A 75 mm caster wheel needs a core between its two ball bearings and its soft tread. Measure from the wheel's middle plane and axis.

- Bearings: 22 mm outside, 7 mm wide, inner faces 5 mm and outer faces 12 mm from the middle plane. They must stay put without glue or clips, located by their outer rings only.
- Between the inner rings lies a loose steel spacer, 11 mm across and 10 mm long. Keep it within 0.6 mm of the axis until the axle parts enter.
- The tread is moulded round this part afterwards. No bond can be relied on, so it needs a mechanical hold.
- The finished wheel is 24 mm wide and runs between legs 27 mm apart.
- Load: 623 N from the floor, at any angle of the wheel.
- The whole caster is held to 240 g, so keep this part light.
- Yearly need: 1,000,000.

Low mass and a million a year point to injection moulding. Glass-filled polypropylene resists creep under the pressed-in bearings. The tool opens along the axle, with 1 degree of draft both ways from the middle plane, except in the bearing seats, which are straight.

The seats are 21.9 mm, a 0.1 mm press fit or about 0.45 % strain; moulding scatter is the risk here. Shoulders 10 mm apart, with a 20 mm bore, touch only the outer rings. A 2 mm web with an 11.8 mm hole lets the spacer float by just 0.4 mm. The same web takes the central sprue, so the boss fills evenly all round; drilling the hole removes the sprue.

Five spokes join boss and rim. Pockets from both sides core them to walls of roughly 2.5 mm, which thins the sections that would sink.

Outside the rim stands a ring 8 mm wide, out to a radius of 29.5 mm, with 15 openings. The tread flows through them and locks.

The part in CadQuery (millimetres):

```python
"""Hub. Axis along z, drafted both ways from the parting at z = 0."""

from math import radians, sqrt, tan
import cadquery as cq

WHEEL_W = 24
BEARING_D = 22
BEARING_W = 7
SEAT_D = BEARING_D - 0.1  # straight press seat for the 608
SEAT_Z = WHEEL_W / 2 - BEARING_W  # the hub's shoulders and the spacer's ends both lie here
HUB_BORE = 20  # its shoulders touch the outer rings only
SCALLOP_R, SCALLOP_AT = 5, 5.8  # a scallop in that bore cores out the root of each spoke
PILOT_D, PILOT_WEB = 11.8, 2  # a web between the bearings keeps the spacer in line until the bushes enter it
BOSS_R, RIM_IN_R, RIM_OUT_R = 12.5, 20.5, 22
DISH = 2.5  # the spokes fall this far toward the rim
DRAFT, HUB_FILLET = 1, 0.8
SPOKES = 5
WINDOW_IN_R, WINDOW_OUT_R, WINDOW_ARC_R = 13.3, 19.5, 9
SLOT_W, SLOT_IN_R, SLOT_Z = 3.6, 14, 9  # the shallow slot in each spoke
POCKET_W, POCKET_IN_R = 3, 15.4  # the deep pocket in its floor
POCKET_WEB = 2  # between the pockets of the two sides
ANCHOR_R, ANCHOR_W = 29.5, 8  # ring buried in the tread
KEYS, KEY_IN_R, KEY_OUT_R, KEY_RIB = 15, 23, 26.5, 2.5  # openings in it that the tread runs through
EDGE = 0.3  # lead-ins and broken edges

half, lean = WHEEL_W / 2, tan(radians(DRAFT))

# upper half of the hub, with the anchor ring
dish_foot = (RIM_IN_R - DISH * lean, half - DISH)
section = (
    cq.Sketch()
    .polygon([
        (PILOT_D / 2, 0), (ANCHOR_R, 0), (ANCHOR_R - ANCHOR_W / 2 * lean, ANCHOR_W / 2),
        (RIM_OUT_R + (half - ANCHOR_W / 2) * lean, ANCHOR_W / 2), (RIM_OUT_R, half), (RIM_IN_R, half), dish_foot,
        (BOSS_R, half - EDGE), (BOSS_R - EDGE, half), (SEAT_D / 2 + EDGE, half), (SEAT_D / 2, half - EDGE), (SEAT_D / 2, SEAT_Z),
        (HUB_BORE / 2, SEAT_Z), (HUB_BORE / 2 - SEAT_Z * lean, PILOT_WEB / 2), (PILOT_D / 2, PILOT_WEB / 2), (PILOT_D / 2, 0),
    ])
    .vertices(cq.selectors.NearestToPointSelector((*dish_foot, 0)))
    .fillet(EDGE)
)
hub = cq.Workplane("XZ").placeSketch(section).revolve(360, (0, 0, 0), (0, 1, 0))

scallop = (
    cq.Workplane("XY", origin=(-SCALLOP_AT, 0, PILOT_WEB / 2))
    .circle(SCALLOP_R)
    .extrude(SEAT_Z, taper=-DRAFT)
)

# each window lies between an arc about window_at and the circle of WINDOW_OUT_R
window_at = WINDOW_IN_R + WINDOW_ARC_R
corner_x = (WINDOW_OUT_R**2 + window_at**2 - WINDOW_ARC_R**2) / (2 * window_at)
corner_y = sqrt(WINDOW_OUT_R**2 - corner_x**2)
window_sketch = (
    cq.Sketch()
    .arc((corner_x, corner_y), (WINDOW_IN_R, 0), (corner_x, -corner_y))
    .arc((corner_x, -corner_y), (WINDOW_OUT_R, 0), (corner_x, corner_y))
    .assemble()
    .vertices()
    .fillet(HUB_FILLET)
)
window = cq.Workplane("XY").placeSketch(window_sketch).extrude(half, taper=-DRAFT)

for i in range(SPOKES):
    angle = i * 360 / SPOKES
    hub = hub.cut(scallop.rotate((0, 0, 0), (0, 0, 1), angle))
    hub = hub.cut(window.rotate((0, 0, 0), (0, 0, 1), angle))

for inner_r, outer_r, width, floor in (
    (SLOT_IN_R, WINDOW_OUT_R + EDGE, SLOT_W, SLOT_Z),
    (POCKET_IN_R, WINDOW_OUT_R, POCKET_W, POCKET_WEB / 2),
):
    slots = (
        cq.Sketch()
        .parray(inner_r + outer_r / 2, 180, 360, SPOKES)
        .slot(outer_r - width, width)
        .reset()
        .circle(outer_r, mode="i")
        .reset()
        .vertices()
        .filter(lambda v: v.Center().Length > outer_r - EDGE)
        .fillet(HUB_FILLET)
    )
    hub = hub.cut(
        cq.Workplane("XY", origin=(0, 0, floor)).placeSketch(slots).extrude(half - floor, taper=-DRAFT)
    )

dish = max(hub.faces().vals(), key=lambda face: len(face.innerWires()))
mouths = [edge for edge in dish.Edges() if not edge.IsClosed() and edge.geomType() != "LINE"]
hub = hub.newObject(mouths).fillet(EDGE)  # mouths of windows and slots

keys = (
    cq.Sketch()
    .circle(KEY_OUT_R)
    .circle(KEY_IN_R, mode="s")
    .parray(KEY_IN_R, 0, 360, KEYS)
    .rect(KEY_IN_R / 2, KEY_RIB, mode="s")
    .reset()
    .vertices()
    .fillet(HUB_FILLET)
)
hub = hub.cut(cq.Workplane("XY").placeSketch(keys).extrude(ANCHOR_W / 2, taper=-DRAFT))

result = hub.mirror("XY", union=True)
```
